We need the wheel body that joins a bought tyre to the axle of an indoor inspection robot, 240 a year. Measure from the face where it meets the axle's flange, outward positive.

- Axle: flange 52 mm across, spigot 19.94 mm reaching to +21, six M5 threads on a 38 mm circle.
- Tyre: 250 × 64 mm, foam-cored, pressed on. Its seat is 162 mm in diameter and runs from −40 to +19; the free bore is 158 mm. It must not creep off sideways.
- Behind the wheel the axle's housing, 54 mm across, reaches to −12 and must stay clear.

Loads at the tread: 500 N upward, 400 N sideways when the robot turns on the spot, and 32 N·m of drive torque. The floors are dry, dusty concrete.

The side load governs. 400 N at the tread acts 98 mm beyond the hub's edge, and the 500 N act 21 mm inboard of the spokes' middle: 39 + 10.5 = 50 N·m. A spoke 6 mm wide and 24 mm deep has 576 mm³, so even one spoke alone would see 86 MPa. Drive torque adds 32 / 6 = 5.3 N·m per spoke at most, over 144 mm³: 37 MPa. 6061-T6 carries both, so six such spokes with 6 mm fillets are enough.

At 240 a year I turn the rim from solid and mill the gaps between the spokes; no mould or die is needed. The barrel is 4 mm thick and open behind, with a 154 mm bore that clears the axle's housing.

The tyre goes on from the inboard end, over a tapered barb 165 mm across that then holds it. A 172 mm lip stops it outboard. The hub has a 20 mm bore on the axle's spigot, six 5.5 mm holes and a recess 3 mm deep for the screw heads.

The model, in CadQuery:

```python
"""Rim. z points outward, and the face that meets the axle's flange lies at z = 62."""

from math import cos, radians, sin
import cadquery as cq

CLEAR = {2.5: 2.9, 3: 3.4, 4: 4.5, 5: 5.5, 6: 6.6, 8: 9}  # ISO 273 clearance holes


def polar(r, angle):
    return r * cos(radians(angle)), r * sin(radians(angle))


def circle_of(r, count, first=0):
    return [polar(r, first + k * 360 / count) for k in range(count)]


RIM_D = 172
WHEEL_FACE = 266
TRAY_HALF = 180
HUB_Z = 62
WHEEL_BOLTS = circle_of(19, 6, 30)
RIM_FACE, RIM_BACK, RIM_SEAT, RIM_BORE, RIM_LIP, RIM_BARB = WHEEL_FACE - TRAY_HALF, 22, 162, 154, 5, 1.5
HUB_D, HUB_WELL, HUB_TOP, SPOKE_W, SPOKES, SPOKE_FILLET = 54, 49, 83, 6, 6, 6


def turned(profile):
    """A closed (radius, z) outline, revolved about Z."""
    return cq.Workplane("XZ").polyline(profile).close().revolve(360, (0, 0, 0), (0, 1, 0))


def rim_profile():
    """The tyre is stretched on over a barb, which then keeps it from creeping off."""
    r = RIM_SEAT / 2
    barb = [(r - 1, RIM_BACK), (r + RIM_BARB, RIM_BACK + 4), (r + RIM_BARB, RIM_BACK + 8), (r, RIM_BACK + 8)]
    return [(10, HUB_Z), (RIM_BORE / 2, HUB_Z), (RIM_BORE / 2, RIM_BACK), *barb, (r, RIM_FACE - RIM_LIP), (RIM_D / 2, RIM_FACE - RIM_LIP), (RIM_D / 2, RIM_FACE),
            (HUB_WELL / 2, RIM_FACE), (HUB_WELL / 2, HUB_TOP), (10, HUB_TOP)]


gaps = (
    cq.Sketch()
    .circle(RIM_BORE / 2)
    .circle(HUB_D / 2, mode="s")
    .parray(RIM_BORE / 4, 0, 360, SPOKES)
    .rect(RIM_BORE / 2 + 2, SPOKE_W, mode="s")
    .reset()
    .vertices()
    .fillet(SPOKE_FILLET)
)

rim = (
    turned(rim_profile())
    .cut(cq.Workplane("XY", origin=(0, 0, HUB_Z)).placeSketch(gaps).extrude(RIM_FACE - HUB_Z))
    .copyWorkplane(cq.Workplane("XY", origin=(0, 0, HUB_TOP)))
    .pushPoints(WHEEL_BOLTS)
    .hole(CLEAR[5])
)

result = rim
```
